- Hand knob that locks an extending arm on a tripod's floor spreader, used with cold or gloved fingers.
- It turns an M6 steel stud, which must stay fixed in it. The stud's head is knurled, 10 mm across and 4 mm high, and starts 1.5 mm above the knob's lower face.
- The lower face turns on an 18 mm steel washer, 1.6 mm thick, on top of the arm.
- The arm is 42 mm wide. Before and behind the knob it has curved guards, 25.5 mm from the stud's axis and 7 mm high; the sides are open.
- Clamping force: 400 N.
- Rain, mud, knocks.
- Three to a tripod: 6,000 a year.

For 400 N of clamp, thread and face friction act at roughly 1.8 mm, so the knob needs about 0.7 N·m. At a 24 mm radius that is 30 N at the rim, which cold fingers can manage. The 48 mm diameter also stands 3 mm out on each side of the arm, where there are no guards, and leaves 1.5 mm inside them.

It is moulded in PA6-GF30 round the stud's head, so nothing can work loose. The 1.5 mm of nylon under the head is only squeezed: 400 N on 50 mm² is 8 MPa.

Eighteen shallow flutes round the rim give grip, with raised ribs on top. Solid, the knob would sink and warp as it cooled, so it is cored from below. That leaves a 16 mm boss, a 3.5 mm rim, a 2.5 mm top and six spokes to carry the torque.

The model, in CadQuery:

```python
"""Knob."""

import cadquery as cq

DRAFT = 0.5
WALL = 3
KNOB_D = 48
KNOB_H = 8.5
KNOB_FLUTES = 18
KNOB_RIBS = 6
STUD_HEAD_D = 10
STUD_HEAD_H = 4
STUD_SUNK = 1.5


def spokes(radius, width, height, draft=0):
    """Bars across the centre, one for each pair of ribs; with draft they widen on the way up."""
    bar = cq.Workplane("XY").rect(2 * radius, width).extrude(height, taper=-draft)
    star = bar
    for i in range(1, KNOB_RIBS // 2):
        star = star.union(bar.rotate((0, 0, 0), (0, 0, 1), i * 360 / KNOB_RIBS))
    return star


knob = cq.Workplane("XY").circle(KNOB_D / 2).extrude(KNOB_H, taper=DRAFT)
flute = (
    cq.Workplane("XY")
    .center(KNOB_D / 2 + 7.2, 0)
    .circle(8)
    .extrude(KNOB_H, taper=-DRAFT)
)
for i in range(KNOB_FLUTES):
    knob = knob.cut(flute.rotate((0, 0, 0), (0, 0, 1), i * 360 / KNOB_FLUTES))
knob = knob.faces(">Z").edges().fillet(0.6)

ribs = (
    cq.Workplane("XY")
    .circle(12)
    .extrude(1.2)
    .union(spokes(KNOB_D / 2 - 1, 3, 1.2))
    .cut(cq.Workplane("XY").circle(10).extrude(1.2))
    .rotate((0, 0, 0), (0, 0, 1), 180 / KNOB_FLUTES)
    .translate((0, 0, KNOB_H))
)
knob = knob.union(ribs)

# cored between spokes
core_h = KNOB_H - 2.5
core = (
    cq.Workplane("XY")
    .circle(KNOB_D / 2 - WALL - 0.5)
    .extrude(core_h, taper=DRAFT)
    .cut(cq.Workplane("XY").circle(8).extrude(core_h, taper=-DRAFT))
    .cut(spokes(KNOB_D / 2, 2, core_h, DRAFT))
    .rotate((0, 0, 0), (0, 0, 1), 180 / KNOB_FLUTES)
)
knob = knob.cut(core)

# The knurled head of the stud is moulded into the knob
stud = (
    cq.Workplane("XY")
    .circle(3)
    .extrude(STUD_SUNK)
    .union(
        cq.Workplane("XY")
        .workplane(offset=STUD_SUNK)
        .circle(STUD_HEAD_D / 2)
        .extrude(STUD_HEAD_H)
    )
)
result = knob.cut(stud)
```
